This wall holds one side of a stack of ten steel arc plates in a circuit breaker pole; the same part serves on both sides of three poles, so 600,000 are needed a year. Each plate is 1 mm thick and reaches into the wall with two tabs, 3 mm wide and 1.55 mm long, centred 3.25 mm to either side of the wall's middle, and the plates follow at 2.2 mm pitch, the outermost 9.9 mm above and below the middle. The wall lies in a housing pocket 14.2 mm long, 24.2 mm high and 1.6 mm deep, with a vent screen 7.1 mm from its middle at one end, and must hold the plates firmly and insulated from each other while arcs of about 30 V burn between them and hot gas passes.

Neighbouring plates must stay insulated, because a conducting wall would join them and the arc would no longer be split. The wall is therefore injection moulded in flame-retardant nylon with 30% glass.

It is a plain plate of 14 × 24 × 1.5 mm, which leaves 0.1 mm all round in the pocket and 0.1 mm in its depth. Twenty slots take the tabs. They are 2.92 mm long for tabs of 3 mm, so the plates are held by a press fit of 0.08 mm and the stack can be handled as one unit before it goes into the housing. Bars of 1.2 mm remain between the slots, and 3.6 mm between the two rows.

The slots go right through, so the tabs can reach through the full 1.5 mm, and they lie along the mould's pull, so no slide is needed. The pattern is symmetrical both ways, and one mould serves both sides with no wrong way round.

The part in CadQuery (millimetres):

```python
"""Chute wall."""

import cadquery as cq

CHUTE_L = 14
CHUTE_H = 24
CHUTE_T = 1.5
ARC_PLATES, ARC_PITCH, ARC_T, ARC_TAB, ARC_TABS = 10, 2.2, 1, 3, 6.5

slots = (
    cq.Workplane("YZ")
    .rarray(ARC_TABS, ARC_PITCH, 2, ARC_PLATES)
    .rect(ARC_TAB - 0.08, ARC_T)  # tight on the tabs
    .extrude(CHUTE_T, both=True)
)

wall = (
    cq.Workplane("YZ")
    .box(CHUTE_L, CHUTE_H, CHUTE_T)
    .edges("|X")
    .fillet(1)
    .cut(slots)
)

result = wall
```
